- Carries a servo motor on a robot's reducer, in line with it, and closes the grease room between them.
- Datum: the reducer's seat in the robot's side wall; heights point to the motor.
- Wall: bore 372 mm, 65 mm deep, with eight M8 threads on a 352 mm circle in the seat.
- Reducer: flange 325 mm, up to 25 mm; sixteen screw heads on a 304 mm circle, up to 37 mm.
- Motor: face at 73 mm, flange 220 mm square, spigot 200 × 4 mm, four M12 screws on a 235 mm circle.
- A 60 mm hub on the motor shaft runs in a 60 × 80 × 8 mm seal.
- Two R1/8 grease plugs must be reachable beside the motor.
- Load: a 35 kg motor on a horizontal axis, 119 N·m peak torque.
- 200 a year.

What matters is that motor and reducer share one axis. The adapter therefore centres on the reducer's own flange with a 325 mm bore. Outside it is 371 mm, so it floats in the 372 mm wall bore and can't be pulled off line. This bore and the 200 mm motor seat are bored in one holding.

From solid, the blank would weigh about 57 kg, and about half of it would become chips. I sand-cast a cup in grey iron over one core instead; it is rigid and cheap at 200 a year.

The roof starts at 41 mm, 4 mm above the screw heads. It is 32 mm thick under the motor, so the M12 threads end blind and leak no grease. The rim stops at 55 mm, where eight M8 screws pass through. A 2 mm step in the sole takes an O-ring, and an 80 mm bore takes the shaft seal. Both grease threads lie about 149 mm from the axis, outside the motor's flange.

The part in CadQuery (millimetres):

```python
"""Motor adapter. The brief's datum, the reducer's seat in the wall, lies at z = 82 here; +z points to the motor."""

import math
import cadquery as cq

DRAFT = 1.5
LEAD_IN = 0.8
SEAL_GAP = 2
PITCH = {12: 1.75}
CLEAR = {8: 9}
PIPE_D = 9.73  # G1/8
CHEEK_BORE = 372
CASE_SEAT = 82
ADAPTER_RIM = 137
MOTOR_FACE = 155
CASE_FLANGE_D = 325
RIM_SEAL_D = 338
ADAPTER_BOLTS = (176, 8, 22.5)
GREASE_PLUGS = [(-134, 66), (20, -148)]
MOTOR_BOLTS = (117.5, 4, 45)
MOTOR_SPIGOT = 200
SLOPE = math.tan(math.radians(DRAFT))
ADAPTER_SEAL_Z = MOTOR_FACE - 5


def ring(pattern, z):
    """The points of a bolt circle."""
    r, count, first = pattern
    return cq.Workplane("XY", origin=(0, 0, z)).polarArray(r, first, 360, count)


def spun(points):
    """A body of revolution about z, from (r, z) points."""
    return cq.Workplane("XZ").polyline(points).close().revolve(360, (0, 0, 0), (0, 1, 0))


def seat(level, d, depth):
    """The room of a bore with a lead-in; a negative depth goes down."""
    r, lead = d / 2, math.copysign(LEAD_IN, depth)
    return spun([(0, level), (r + LEAD_IN, level), (r, level + lead), (r, level + depth), (0, level + depth)])


def pad(size, r):
    return cq.Sketch().rect(size, size).vertices().fillet(r)


rim_r = (CHEEK_BORE - 1) / 2
body = spun([
    (159, CASE_SEAT), (rim_r, CASE_SEAT), (rim_r, ADAPTER_RIM),
    (167, ADAPTER_RIM), (167, 140), (166, 140), (162, 150), (0, 150),
    (0, 123), (161, 123), (163.6, 120), (163.6, 108), (159, 103),
])

# motor face
pad_t = MOTOR_FACE - 148
inset = 2 * SLOPE * pad_t
motor_pad = (
    cq.Workplane("XY", origin=(0, 0, 148))
    .placeSketch(pad(226, 22), pad(226 - 2 * inset, 22 - inset).moved(cq.Location(cq.Vector(0, 0, pad_t))))
    .loft(ruled=True)
)
core = spun([(0, 120), (35, 120), (35 - SLOPE * 40, 160), (0, 160)])
body = body.union(motor_pad).cut(core)

body = (
    body
    .cut(seat(CASE_SEAT, RIM_SEAL_D, SEAL_GAP))  # O-ring seat
    .cut(seat(CASE_SEAT + SEAL_GAP, CASE_FLANGE_D, 24))  # the adapter centres on the reducer itself, and is free in the wall's bore
    .cut(seat(MOTOR_FACE, MOTOR_SPIGOT, -5))  # pilot bore
    .cut(seat(ADAPTER_SEAL_Z, 80, -12))  # seal bore
)

# M8 clearance
r, count, first = ADAPTER_BOLTS
body = (
    body.copyWorkplane(cq.Workplane("XY", origin=(0, 0, ADAPTER_RIM)))
    .polarArray(r, first, 360, count)
    .hole(CLEAR[8], ADAPTER_RIM - CASE_SEAT + 1)
)

# motor screw
thread = 21
depth = thread + 2 * PITCH[12]
drill_r = 10.3 / 2
screw = spun([
    (0, 0), (6, 0), (6, -thread), (drill_r, -thread),
    (drill_r, -depth), (0, -depth - 0.6 * drill_r),
]).val()
body = body.cut(ring(MOTOR_BOLTS, MOTOR_FACE).eachpoint(lambda loc: screw.moved(loc), True))

# grease hole and grease plug
top = cq.Workplane("XY", origin=(0, 0, 150))
body = body.copyWorkplane(top).pushPoints(GREASE_PLUGS).hole(8.8, 28)
body = body.copyWorkplane(top).pushPoints(GREASE_PLUGS).hole(PIPE_D, 10)

result = body
```
